- Guides the two jaws of an electric gripper, on top of its body. 800 a year; indoors, some dust, greased.
- Datum: pinion axis x = y = 0; seam with the body z = 0. Body outline 55 x 38, R3.
- Two steel sliders run along x at y ±9.25: base 10.9 x 5.44 from z 5.03, bearing on 9.7 of its width, neck 4.74 wide up to z 16.3, 32 long. The outer end moves from 27 to 9.5 from the middle.
- Under each slider a 2 mm stop pin reaches down to z 0.5. At y +9.25 it moves from x −17.6 to −0.1; the other is turned by 180°. Bumpers 6 x 3 stop them when open.
- Pinion: hub 7, teeth 9.5 across at z 5.1 to 10.3, nose 5.84 up to z 12.6.
- Body: 2 mm dowels at x ±20, standing out 2.5; M2.5 threads at ±(11, 9.25) and ±(18, 9.25).
- Per jaw: 50 N grip at z 40.5, and 2.5 N m across the guide.

The sliders must be held in height and sideways, with their necks free on top, so I cut two open T-slots. 7075, hard anodised, gives a hard face for greased steel without separate rails. Both slots are finished in one clamping, which keeps them parallel.

Each slot is 11.3 x 5.5 mm with a 4.8 mm neck. Its height and its neck are milled 0.06 mm over the slider; 25 µm of hard anodising, half of which grows outward, leaves 0.035 mm. The lip is 3.5 mm thick. The 2.5 N m loads it with about 260 N over a 3.25 mm overhang, or 13 MPa along the slider.

The floor is 5 mm thick and does three jobs. It holds a closed groove for each stop pin, whose end is the hard stop 1.2 mm behind the bumper's face. It shuts each bumper in from above. And it sinks the fixing screws where an open jaw leaves it free, so a key reaches them through the neck.

The pinion's pocket opens into both slots. Above it a 6 mm bore steadies the nose.

The anodising would close the two dowel holes from 2.02 to about 1.995 mm, which is less than the dowels' 2.002 to 2.008 mm, so both holes are plugged for it. They stay bare at 2.02 mm, and the head slips on with 0.012 to 0.018 mm of play.

The model, in FreeCAD:

```python
"""Guide head."""

import FreeCAD as App
import Part
from FreeCAD import Vector

WIDTH, DEPTH, CORNER_R = 55, 38, 3
HEAD_H = 14
SEAM = 0.2  # chamfer on each side of a seam
LEAD = 0.3  # lead-in of bores and slots
EDGE_R = 1  # top edge of the head
CLEARANCE = {2: 2.4, 2.5: 2.9}
PIN_D = 2
PIN_SLIP = 0.02  # plug both dowel holes for the hard anodising, which would close them by 0.025
PIN_LEAD, REAM_STOCK, REAM_SHORT = 0.2, 0.1, 0.5  # a reamer leaves a step; the dowel ends 0.5 short of it
CASE_M = 2.5
HEAD_SCREW_X, HEAD_SINK_D, HEAD_SINK = (11, 18), 4.7, 2.8  # sunk in the stretch of each slot's floor that an open jaw leaves free
HEAD_DOWELS = 40
DOWEL_HOLE = 3
SLOT_Y = 9.25
SLOT_FLOOR, SLOT_W, SLOT_H, SLOT_NECK, LIP_BREAK = 5, 11.3, 5.5, 4.8, 0.5
JAW_END = 27  # outer end of an open jaw, from the middle
STOP_X = 9.4
STOP_PIN_D = 2
STOP_GROOVE_W, OVERTRAVEL, CLOSED_SPARE = 2.6, 1.2, 0.5  # the groove's ends are the hard stops
BUMPER_D = 6
BUMPER_PLAY = 0.4
BUMPER_POCKET = 3.2
TIP_T = 5
CRANK = 4.5
PINION_POCKET_D, PINION_POCKET_H = 10.2, 10.7
STEADY_D = 6
STEADY_DEPTH = 13
TRAVEL = JAW_END - CRANK - TIP_T
BUMPER_X = STOP_X - JAW_END - (STOP_PIN_D + BUMPER_D) / 2
GROOVE_START = STOP_X - JAW_END - STOP_PIN_D / 2 - OVERTRAVEL
GROOVE_END = STOP_X - JAW_END + TRAVEL + STOP_PIN_D / 2 + CLOSED_SPARE


def both_jaws(*along):
    """Places in the rear slot, and their twins in the front slot."""
    return [Vector(side * x, side * SLOT_Y, 0) for side in (1, -1) for x in along]


def polygon(points):
    """A closed wire through the points."""
    return Part.makePolygon(points + points[:1])


def turned(*profile):
    """A solid of revolution about Z through (radius, z) points."""
    face = Part.Face(polygon([Vector(r, 0, z) for r, z in profile]))
    return face.revolve(Vector(0, 0, 0), Vector(0, 0, 1), 360)


def reamed_hole(d, depth):
    """A blind dowel hole with a lead-in, over its flat pilot hole."""
    pilot = PIN_D / 2 - REAM_STOCK
    return turned((0, 0), (d / 2 + PIN_LEAD, 0), (d / 2, PIN_LEAD), (d / 2, depth), (pilot, depth), (pilot, depth + REAM_SHORT), (0, depth + REAM_SHORT))


def t_slot_outline(grow=0):
    """The section of a T-slot, from the left of its mouth round to the right."""
    half = [(SLOT_NECK / 2 + grow, HEAD_H + 1), (SLOT_NECK / 2 + grow, SLOT_FLOOR + SLOT_H + grow), (SLOT_W / 2 + grow, SLOT_FLOOR + SLOT_H + grow), (SLOT_W / 2 + grow, SLOT_FLOOR - grow)]
    return [(-y, z) for y, z in half] + half[::-1]


def t_slot():
    """A T-slot along X, with a lead-in at each end."""
    sections = []
    for x, grow in ((-WIDTH / 2, LEAD), (LEAD - WIDTH / 2, 0), (WIDTH / 2 - LEAD, 0), (WIDTH / 2, LEAD)):
        sections.append(polygon([Vector(x, y, z) for y, z in t_slot_outline(grow)]))
    slot = Part.makeLoft(sections, True, True)
    # the lips' lower edges are broken to clear the slider's fillets
    low, high = SLOT_FLOOR + SLOT_H, SLOT_FLOOR + SLOT_H + LIP_BREAK
    wide, narrow = SLOT_NECK / 2 + LIP_BREAK, SLOT_NECK / 2
    lips = polygon([Vector(-WIDTH / 2, y, z) for y, z in ((-wide, low), (wide, low), (narrow, high), (-narrow, high))])
    return slot.fuse(Part.Face(lips).extrude(Vector(WIDTH, 0, 0))).removeSplitter()


def stop_groove():
    """A round-ended groove along X, centred on the origin."""
    r = STOP_GROOVE_W / 2
    x = (GROOVE_END - GROOVE_START) / 2 - r
    outline = Part.Wire([
        Part.LineSegment(Vector(-x, -r, 0), Vector(x, -r, 0)).toShape(),
        Part.Arc(Vector(x, -r, 0), Vector(x + r, 0, 0), Vector(x, r, 0)).toShape(),
        Part.LineSegment(Vector(x, r, 0), Vector(-x, r, 0)).toShape(),
        Part.Arc(Vector(-x, r, 0), Vector(-x - r, 0, 0), Vector(-x, -r, 0)).toShape(),
    ])
    return Part.Face(outline).extrude(Vector(0, 0, SLOT_FLOOR))


def edges_at(shape, z):
    """The edges whose centres lie at a height."""
    return [e for e in shape.Edges if abs(e.CenterOfMass.z - z) < 1e-4]


slot, dowel = t_slot(), reamed_hole(PIN_D + PIN_SLIP, DOWEL_HOLE)
room, steady = PINION_POCKET_D / 2, STEADY_D / 2
pocket = turned((0, 0), (room + LEAD, 0), (room, LEAD), (room, PINION_POCKET_H), (steady + PIN_LEAD, PINION_POCKET_H), (steady, PINION_POCKET_H + PIN_LEAD), (steady, STEADY_DEPTH), (0, STEADY_DEPTH))

head = Part.makeBox(WIDTH, DEPTH, HEAD_H, Vector(-WIDTH / 2, -DEPTH / 2, 0))
head = head.makeFillet(CORNER_R, edges_at(head, HEAD_H / 2))
head = head.makeFillet(EDGE_R, edges_at(head, HEAD_H))
head = head.makeChamfer(SEAM, edges_at(head, 0))

for y in (-SLOT_Y, SLOT_Y):
    head = head.cut(slot.translated(Vector(0, y, 0)))
head = head.cut(pocket)  # room of the pinion, which opens into both slots, and the steady of its nose
groove = stop_groove()
for place in both_jaws((GROOVE_START + GROOVE_END) / 2):  # grooves of the stop pins; the body closes them below
    head = head.cut(groove.translated(place))
for place in both_jaws(BUMPER_X + BUMPER_PLAY / 2):  # each bumper is shut in under its hard stop, and bears on the back of its pocket
    head = head.cut(Part.makeCylinder((BUMPER_D + BUMPER_PLAY) / 2, BUMPER_POCKET, place))
for place in both_jaws(*HEAD_SCREW_X):  # screws and key pass through the slots' necks
    head = head.cut(Part.makeCylinder(HEAD_SINK_D / 2, HEAD_SINK, place + Vector(0, 0, SLOT_FLOOR - HEAD_SINK)))
    head = head.cut(Part.makeCylinder(CLEARANCE[CASE_M] / 2, SLOT_FLOOR, place))
for x in (-HEAD_DOWELS / 2, HEAD_DOWELS / 2):
    head = head.cut(dowel.translated(Vector(x, 0, 0)))

result = head.removeSplitter()
Part.show(result)
```
